Three breaker tanks stand on two saddles, and this part carries a saddle across two frame legs. There is one at the front and one at the rear: 400 a year, outdoors.

Sizes run from the middle of the span and from the saddle's underside.

- **Legs:** 18 mm holes 705 mm either side, 55 mm down. The legs' tops end 22 mm below the saddle.
- **Saddle:** a 100 x 10 mm angle, with M16 bolts at 610 and 840 mm either side, 40 mm behind the legs' outer faces. The bolts at 610 also hold ties underneath.
- **Cabinet, front only:** hangs on M16 bolts at 625 mm left, 415 and 560 mm right, 55 mm down.

Each tank presses on each beam with up to 6.7 kN: 2,750 kg x 9.81/6 = 4.5 kN of weight, with the whole breaker counted, and 1,250 N x 2.4 m/1.345 m = 2.2 kN from the line's pull. The outer tanks stand at 840 mm, the third in the middle.

The beam has to meet upright leg faces and a level saddle, so an angle gives both faces without welding. I use 100 x 100 x 10 mm S235, sawn, drilled in a jig and galvanised.

**Fit on the legs.** The upright flange lies on the legs' outer faces and the level one reaches over their tops. Of the 22 mm there, the flange takes 10 and leaves 12 for the angle's root radius. The leg bolts therefore carry the load: three tanks bring 20 kN, so 10 kN on each bolt, or 10,000/157 = 64 MPa. The front ones carry the cabinet as well.

**Strength.** The middle tank is the worst case: 6.7 kN x 1.41 m/4 = 2.36 kN m. Beam and saddle each have a modulus of about 24.6 cm³. Shared between them, that is 48 MPa.

**Length.** 1,900 mm leaves 110 mm beyond the outermost saddle bolts.

The cabinet's holes are drilled in the rear beam too, so that both beams are the same part.

The model, in FreeCAD:

```python
"""Beam. Bolted across the legs, its heel at the origin. One drilling serves at front and rear."""

import FreeCAD as App
import Part
from FreeCAD import Vector

LEG_X = 765
LEG_W = 100
LEG_T = 10
GAUGE = 60
FRAME_HOLE = 18
LEG_TOP = 2200
HIGH_CROSS = (1420, 2155)
BEAM_HALF, BEAM_Z, BEAM_TOP = 950, HIGH_CROSS[1], LEG_TOP + LEG_T
SADDLE_XS = (-840, 840)
SADDLE_GAUGE = 50
TIE_X = 610
HALF_X = LEG_X - GAUGE
MECH_X = 560
MECH_BOLT_XS = (MECH_X - 145, MECH_X)
UPPER_HANGERS = (-625, *MECH_BOLT_XS)
REAR = Vector(0, 1, 0)
UP = Vector(0, 0, 1)


def drill(d, depth, places, direction):
    return [Part.makeCylinder(d / 2, depth, p, direction) for p in places]


def angle_section(w, t, x):
    corners = [(0, 0), (w, 0), (w, t), (t, t), (t, w), (0, w), (0, 0)]
    return Part.Face(Part.makePolygon([Vector(x, u, -v) for u, v in corners]))


piece = angle_section(LEG_W, LEG_T, -BEAM_HALF).extrude(Vector(2 * BEAM_HALF, 0, 0))
holes = drill(FRAME_HOLE, LEG_T, [Vector(x, 0, BEAM_Z - BEAM_TOP) for x in (-HALF_X, HALF_X, *UPPER_HANGERS)], REAR)
holes += drill(FRAME_HOLE, LEG_T, [Vector(x, SADDLE_GAUGE, -LEG_T) for x in (*SADDLE_XS, -TIE_X, TIE_X)], UP)

result = piece.cut(holes)
Part.show(result)
```
